An open-frame motor in a bench pump needs a cover that guides its cooling air and carries the switch box and rear feet. From the shaft axis, the stator is 96 mm across, and four M4 tie rods run at 55 mm radius, at −37°, 65°, 115° and 217° from the right. The cover spans 109 mm between the motor's end shield and a rear grille. The switch box rests 65 mm above the axis. As mm right of the axis and mm ahead of the rear end, its M4 screws are at (−8, 8), (22, 7.5) and (7, 44), M4 earth screws at (14, 19) and (7, 56), and a 16 mm lead hole at (−14, 45). Two M4 foot studs enter from below, 60 mm under the axis, 41 mm to either side, 14 mm ahead of the rear end. Make 3,000 a year.

Everything here except the holes and the skirts' front ends keeps the same shape along the shaft, so I extrude it in 6063 and saw it to length. One die gives the tube, the deck, the skirts and the tie-rod ports.

The tube is 117 mm across with a 3 mm wall, which leaves 7.5 mm round the stator for air between the ports. The ports have a 4.6 mm bore and are open toward the inside, so the die needs no separate core for each.

The deck is 58 mm wide and 5 mm thick. That gives the M4 screws about seven turns of thread, and the earth screws grip the metal itself.

Two skirts, 8 mm thick, reach down to the rear feet and are tapped from below. They are milled back at the front. Each also has a 3 mm cross hole.

CAD program (FreeCAD, mm):

```python
"""Shroud. The y axis is the shaft's and runs rearward: the front end lies at y = 129, the rear end at y = 238.
Seen from the front, x runs to the right and z up."""

import FreeCAD as App
import Part
from FreeCAD import Vector

LEFT, RIGHT = -1, 1
SIDES = (LEFT, RIGHT)
TIE_R = 55
TIE_ANGLES = (-37, 65, 115, 217)
SHROUD_R, SHROUD_WALL, SHROUD_Y, SHROUD_END = 58.5, 3, 129, 238
SHROUD_L = SHROUD_END - SHROUD_Y
DECK_W, DECK_Z, DECK_T = 58, 65, 5
FLANK_X, FLANK_Z, SKIRT_X, SKIRT_TOP, SKIRT_Z, SKIRT_T, SKIRT_Y = 56, -32, 45, -43, -60, 8, 148
SKIRT_CUT, SKIRT_HOLE_Y, SKIRT_HOLE_Z = 30, 158, -53
FOOT_TAP = (9.5, 12)
REAR_FOOT_X = SKIRT_X - SKIRT_T / 2
REAR_FOOT_Y = 224
BOX_L = 64
BOX_X, BOX_Y = 18, SHROUD_END - BOX_L / 2
CAPACITOR_AT = (18.5, -12)
EAR_X = -29.5
EAR_SCREW = (CAPACITOR_AT[0] + EAR_X, CAPACITOR_AT[1])
BOX_SCREWS = [(-26, 24), (4, 24.5), EAR_SCREW]
LEAD_HOLE, LEAD_HOLE_D = (-32, -13), 16  # passes the leads with their terminals on
EARTHS = [(-4, 13), (-11, -24)]  # screws for the earth of the cord and of the motor

ALONG = Vector(0, 1, 0)


def rounded(x, z, width, height, radius, rounded_z):
    """A bar along the shroud, centred on x, with its long edges at rounded_z rounded."""
    bar = Part.makeBox(width, SHROUD_L, height, Vector(x - width / 2, SHROUD_Y, z))
    edges = [e for e in bar.Edges if e.BoundBox.YLength > 1 and abs(e.CenterOfMass.z - rounded_z) < 0.01]
    return bar.makeFillet(radius, edges)


def tapped(at, d, core, depth, drilled):
    """A tapped hole that runs up from a point."""
    thread = Part.makeCylinder(d / 2, depth, at)
    drill = Part.makeCylinder(core / 2, drilled, at)
    tip = Part.makeCone(core / 2, 0, 0.3 * core, at + Vector(0, 0, drilled))
    return thread.multiFuse([drill, tip])


def shroud_body(wall, deck):
    """The outside of the shroud, or its hollow if given the thickness of the walls."""
    tube = Part.makeCylinder(SHROUD_R - wall, SHROUD_L, Vector(0, SHROUD_Y, 0), ALONG)
    top = rounded(0, 0, DECK_W - 2 * wall, DECK_Z - deck, 1.5, DECK_Z - deck)
    corner = [(SKIRT_X - wall / 2, SKIRT_TOP + wall), (FLANK_X - wall, FLANK_Z + wall / 2), (FLANK_X - wall, 0)]
    outline = corner + [(-x, z) for x, z in reversed(corner)]
    points = [Vector(x, SHROUD_Y, z) for x, z in outline + outline[:1]]
    flanks = Part.Face(Part.makePolygon(points)).extrude(ALONG * SHROUD_L)
    return tube.multiFuse([top, flanks])


skirts = [rounded(side * REAR_FOOT_X, SKIRT_Z, SKIRT_T, 22, 0.5, SKIRT_Z) for side in SIDES]
shroud = shroud_body(0, 0).multiFuse(skirts).cut(shroud_body(SHROUD_WALL, DECK_T))

# ports for the tie rods
ports, bores = [], []
for a in TIE_ANGLES:
    centre = Vector(TIE_R, SHROUD_Y, 0)
    port = Part.makeCylinder(4.8, SHROUD_L, centre, ALONG)
    bore = Part.makeCylinder(4.6 / 2, SHROUD_L, centre, ALONG)
    slot = Part.makeBox(6, SHROUD_L, 2.5, centre - Vector(6, 0, 2.5 / 2))
    ports.append(port.rotated(Vector(), -ALONG, a))
    bores += [tool.rotated(Vector(), -ALONG, a) for tool in (bore, slot)]
shroud = shroud.multiFuse(ports).cut(bores).removeSplitter()

holes = []
for side in SIDES:
    # the skirts end short of the front
    place = App.Placement(Vector(side * SKIRT_X, SKIRT_Y, SKIRT_TOP), App.Rotation(ALONG, -side * SKIRT_CUT))
    holes.append(Part.makeBox(40, 30, 20, Vector(-20, -30, -20)).transformed(place.toMatrix()))
    holes.append(tapped(Vector(side * REAR_FOOT_X, REAR_FOOT_Y, SKIRT_Z), 4, 3.3, *FOOT_TAP))
    start = Vector(side * REAR_FOOT_X - SKIRT_T / 2, SKIRT_HOLE_Y, SKIRT_HOLE_Z)
    holes.append(Part.makeCylinder(3 / 2, SKIRT_T, start, Vector(1, 0, 0)))

deck_origin = Vector(BOX_X, BOX_Y, DECK_Z - DECK_T)
for x, y in BOX_SCREWS + EARTHS:
    holes.append(Part.makeCylinder(4 / 2, DECK_T, deck_origin + Vector(x, y, 0)))
holes.append(Part.makeCylinder(LEAD_HOLE_D / 2, DECK_T, deck_origin + Vector(*LEAD_HOLE, 0)))

result = shroud.cut(holes)
Part.show(result)
```
